- For a pilot solenoid on an air valve; 4,000 a year.
- It attracts and stops the plunger, vents the pilot air, and holds the coil's nut.
- Datum: the end cover's outer face, outward positive, mm.
- Guide tube: 7.2 bore, 8.9 outside, ends at 21; thin stainless steel.
- Plunger: end face at 15.6 at rest, and it must travel 0.6. Its length scatters, but the travel may not.
- In the plunger's end a sprung rubber seal lies 0.5 deep behind a 2.8 opening. It must shut the vent after 0.2 of travel.
- Force of 10 bar on the shut vent: under 1 N.
- Coil: 9.1 bore, ends at 31. Its nut has an M8 x 0.75 thread from 31 to 36.2, with a vent filter behind.
- 10 bar on the inner end; damp air outside.

Travel has to be exact though the plunger's length isn't. So the core has no stop in the tube: a 7.22 spigot is pressed into the 7.2 bore to a gauge, against its own plunger, and then welded. The cone up to 8.9 starts 0.3 beyond the tube's end and leaves room for that setting.

The material is 430 stainless, magnetic and rust-resistant, turned from bar.

A nozzle stands 0.9 out of the pole face: 0.5 to reach the seal, plus the 0.4 of travel left when the vent shuts. Its hole is 0.8 and its edge 1.1 across, so 10 bar acts with 0.95 N. Behind a short length of that fine hole the bore opens to 3, which is easier to drill and to vent through.

The outer end carries the M8 x 0.75 thread, with a 6.9 relief before it. The air's thrust of 41 N goes through the weld into the tube, not through this thread.

CAD program (CadQuery, mm):

```python
"""Fixed core."""

from math import radians, tan
import cadquery as cq

DRILL_POINT = 140
LEAD_IN = 0.3  # chamfer that a seal or a sliding piece passes
CORE_THREAD = (8, 0.75)
COVER_L = 30
CHAMBER_X = 21.5
ORIFICE_D, SEAT_LAND = 0.8, 0.15  # 10 bar puts 0.95 N at most on this nozzle, or on the like inlet seat at the plunger's other end; the plunger's spring gives 1.6 N, the hot coil 2.5 N at 21.6 V
LIFT, OVERTRAVEL, BITE = 0.6, 0.4, 0.1  # the plunger's travel, what of it is left when the vent shuts, and the inlet seat's print in the seal at the plunger's other end
SEAT_H = 2.3
TUBE_D = 8.9
TUBE_END = 21
PLUNGER_L = 22.4
LIP_T = 0.5
PLUNGER_Z = CHAMBER_X + SEAT_H - BITE - LIP_T - COVER_L
CORE_Z = PLUNGER_Z + PLUNGER_L + LIFT
NOZZLE_Z, NOZZLE_ROOT_D = CORE_Z - LIP_T - OVERTRAVEL, 1.6
CORE_END, CORE_SPIGOT_D, CORE_BORE, VENT_L = 36.2, 7.22, 3, 3
SPIGOT_END = TUBE_END + 0.3  # the core has no stop in the tube: it is pressed in to a gauge against its own plunger, then welded
CORE_SHOULDER = SPIGOT_END + (TUBE_D - CORE_SPIGOT_D) / 2
CORE_RELIEF_D, CORE_RELIEF = 6.9, (29, 30.4)


def turned(outline):
    """Revolves (radius, height) points about the Z axis."""
    return cq.Workplane("XZ").polyline(outline).close().revolve(360, (0, 0, 0), (0, 1, 0))


r, spigot = CORE_THREAD[0] / 2, CORE_SPIGOT_D / 2
core = turned([
    (0, NOZZLE_Z), (ORIFICE_D / 2 + SEAT_LAND, NOZZLE_Z), (NOZZLE_ROOT_D / 2, CORE_Z),
    (spigot - LEAD_IN, CORE_Z), (spigot, CORE_Z + LEAD_IN), (spigot, SPIGOT_END), (TUBE_D / 2, CORE_SHOULDER),
    (TUBE_D / 2, CORE_RELIEF[0]), (CORE_RELIEF_D / 2, CORE_RELIEF[0]),
    (CORE_RELIEF_D / 2, CORE_RELIEF[1]), (r, CORE_RELIEF[1]),
    (r, CORE_END - 0.5), (r - 0.5, CORE_END), (0, CORE_END),
])

bore_floor = CORE_Z + VENT_L
point = CORE_BORE / 2 / tan(radians(DRILL_POINT / 2))
bore = turned([(0, CORE_END), (CORE_BORE / 2, CORE_END), (CORE_BORE / 2, bore_floor), (0, bore_floor - point)])
orifice = cq.Workplane("XY").circle(ORIFICE_D / 2).extrude(CORE_END)

result = core.cut(bore).cut(orifice)
```
